- Two hinges carry the lid of a vacuum reactor at its rear edge and stop it when open. One design should fit left and right. 24 a year.
- Datum: the pin's axis.
- Reactor: rear wall 20 mm ahead of the axis, with M8 threads 35 and 60 mm below it, one above the other. The bolts are M8 x 30, the threads 16 mm deep.
- Lid: 30 mm thick, centred on the axis. Its rear edge is 20 mm ahead of the axis. Beside the hinge a tongue of the lid reaches past the axis, and a 12 mm pin, pressed into it, stands out by 12 mm.
- The shut lid first rests on a seal that stands 1.3 mm proud; vacuum then draws it down. The hinge must allow this.
- The lid opens by 70° and must stop there on its top face. Gas springs hold it on the two stops with 21 N m in all.
- Pin load: up to 700 N per hinge.
- The lid gets hot; its pin must not creep out.

A plain round hole would hold the lid's rear edge down while its front still rests on the seal. Each pin therefore runs in an upright slot, 12.2 mm wide with 1.2 mm of extra height. With the play round the pin, the lid can float the full 1.3 mm.

The slot is blind, 13 mm deep. The pin enters by about 12 mm, so it can creep only 1 mm before it meets the 4 mm web. Both sides have a slot, which makes left and right hinges the same part.

The eye has a radius of 15 mm, so the lid's rear edge, 20 mm from the axis, turns past it. Behind it rises a horn whose face meets the lid's top at 70°. Half of 21 N m at 32 mm presses on it with 330 N. At its root, 13 x 30 mm, that makes about 7 MPa.

I mill the hinge 30 mm wide from 6061-T6 and anodise it. Counterbores leave 17 mm under the bolt heads, so 13 mm of thread engages.

CAD program (build123d, mm):

```python
"""Lid hinge."""

from functools import cache
from build123d import *

CLEAR = {3: 3.4, 4: 4.5, 5: 5.5, 6: 6.6, 8: 9, 10: 11}  # clearance holes by thread
MIDDLE = ((0, 0),)
UP = (0, 0, 1)
RIGHTWARD = (1, 0, 0)
REARWARD = (0, 1, 0)
WAYS = {"X": RIGHTWARD, "Y": REARWARD, "Z": UP}


def across(axis, level):
    return {"X": Plane.YZ.offset(level), "Y": Plane.XZ.offset(-level), "Z": Plane.XY.offset(level)}[axis]


def disc(d, a, b, at=MIDDLE, axis="Z", inner=0, mode=Mode.ADD):
    with BuildSketch(across(axis, a)) as outline:
        with Locations(*at):
            Circle(d / 2)
            if inner:
                Circle(inner / 2, mode=Mode.SUBTRACT)
    extrude(outline.sketch, b - a, dir=WAYS[axis], mode=mode)


def bore(d, a, b, at=MIDDLE, axis="Z", inner=0):
    disc(d, a, b, at, axis, inner, Mode.SUBTRACT)


LID_T = 30
HINGE_W = 30
HINGE_SCREW_V = (-60, -35)
HINGE_SEAT = -3
LID_OPEN = 70
LID_PIN_D = 12
HINGE_SLOT = 13
LID_FLOAT = 1.2


@cache
def make_lid_hinge():
    holes = [(0, v) for v in HINGE_SCREW_V]
    with BuildPart() as hinge:
        with BuildSketch(across("X", 0)) as outline:
            Polygon((-20, -75), (15, -75), (15, 0), (-15, 0), (-20, -18), align=None)
            Circle(15)
            with Locations(Rot(0, 0, 90 - LID_OPEN)):  # the horn that stops the open lid
                Polygon((5, -25), (28, -10), (28, 45), (LID_T / 2, 45), (LID_T / 2, 15), (0, 15), (0, 0), align=None)
            fillet([outline.vertices().sort_by_distance(p)[0] for p in ((15, -20), (-15, 0))], 10)
            fillet(outline.vertices().sort_by_distance((9, 19))[0], 4.5)
        extrude(amount=HINGE_W / 2, both=True)
        for side in (-1, 1):  # a blind slot keeps the pin in the hot lid; with one in each face, the hinge serves either side
            with BuildSketch(across("X", side * HINGE_W / 2)):
                SlotCenterPoint((0, LID_FLOAT / 2), (0, LID_FLOAT), LID_PIN_D + 0.2)
            extrude(amount=-side * HINGE_SLOT, mode=Mode.SUBTRACT)
        bore(CLEAR[8], -20, 15, holes, "Y")
        bore(20, HINGE_SEAT, 15, holes, "Y")
    return hinge.part


result = make_lid_hinge()
```
